Under a bandsaw's table the band runs exposed for a short way. A guard must cover its teeth there.

Datum: x = 0 at the band, y = 0 at the housing's front face (y back), z = 0 at the table's top.

- The widest band's teeth are at y 24. Roller screws beside the band reach forward to y 21.
- The housing's top is at z -116; its right outer face is at x 43.2.
- That face has an M6 thread for a hand knob at y 24, z -145, and a peg with a 5.5 mm head at y 42, z -153.
- A casting stands in front, up to y -19.
- The table tilts 45 degrees down to the right, about the line x = 0, z = 0. Stay 20 mm below its top surface, level or tilted.
- For a change of band it comes off by hand, with the table on, and must not swing into the band when the knob is loose.
- 400 a year, indoors.

The way out settles the shape. The guard draws 30 mm forward, then off to the right. Its rear edge is at y 50, so once drawn it is at y 20 and passes the roller screws at y 21. Its front face is at y 13 and then reaches y -17, still 2 mm behind the casting.

It is one 1.5 mm S235 sheet, laser cut, bent and painted: a front, a wall on each side of the band, and a roof on the right. The roof slopes at 45 degrees and, like the top of the right wall, stays more than 20 mm under the tilted table. The guard is open behind, which is what lets it draw forward past the band.

Only the right wall reaches below the housing's top, as a tab on the outer face. It has a 6.6 mm hole for the knob. A 6 mm slot, open to the rear, slips over the peg's head and stops the guard from swinging.

CAD program (CadQuery, mm):

```python
"""Lower guard. It covers the band's teeth from the front and from both sides. With its knob out it draws forward, then off to the right under the table. Here x = 0 is at the wheels' axes and z = 0 on the floor: the band is at x 228.8 and the table's top at z 940."""

import cadquery as cq

RIGHT = 272
GUARD_T = 1.5
TILT_Z = 824
WING_AT = (24, 795)
PEG_AT = (42, 787)
LOW_GUARD_X, LOW_GUARD_Y, LOW_GUARD_Z, LOW_ROOF = 201, (13, 50), (780, 866, 897), (39, 31)  # shallow enough to pass between the casting in front and the roller screws


def block(xs, ys, zs):
    return cq.Workplane("XY", origin=(xs[0], ys[0], zs[0])).box(
        xs[1] - xs[0], ys[1] - ys[0], zs[1] - zs[0], centered=False
    )


left, right, (fore, rear), (foot, eaves, top) = LOW_GUARD_X, RIGHT + GUARD_T, LOW_GUARD_Y, LOW_GUARD_Z
slope, bend = right - 10, 2 * GUARD_T

guard = (
    block((left, right), LOW_GUARD_Y, (foot, top))
    .edges("|Z and <Y")
    .fillet(bend)
    .faces("|Z or >Y")
    .shell(-GUARD_T)
    .cut(block((left, RIGHT), LOW_GUARD_Y, (foot, TILT_Z + 2)))
    .cut(block((left, right), (fore, fore + bend), (foot, TILT_Z + 2)))
)

corner = (
    cq.Workplane("XZ", origin=(0, rear, 0))
    .polyline([(slope - top + eaves, top), (slope, eaves), (right, eaves), (right, top)])
    .close()
    .extrude(rear - fore)
)

# it slopes, to clear the tilted table
roof = (
    cq.Workplane(cq.Plane(origin=(slope, fore, eaves), xDir=(1, 0, 1), normal=(-1, 0, 1)))
    .workplane(offset=2)
    .moveTo(-2, 0)
    .lineTo(0, 0)
    .tangentArcPoint((bend, bend), relative=False)
    .lineTo(bend, LOW_ROOF[1])
    .lineTo(bend - GUARD_T, LOW_ROOF[1])
    .lineTo(bend - GUARD_T, bend)
    .tangentArcPoint((0, GUARD_T), relative=False)
    .lineTo(-2, GUARD_T)
    .close()
    .extrude(LOW_ROOF[0])
)

side = cq.Workplane("YZ", origin=(RIGHT, 0, 0))
wing_hole = side.pushPoints([WING_AT]).circle(6.6 / 2).extrude(GUARD_T)
# a screw's head in it keeps the guard from swinging into the band
peg_slot = side.pushPoints([(rear, PEG_AT[1])]).slot2D(2 * (rear - PEG_AT[0]) + 6, 6).extrude(GUARD_T)

result = guard.cut(corner).union(roof).cut(wing_hole).cut(peg_slot)
```
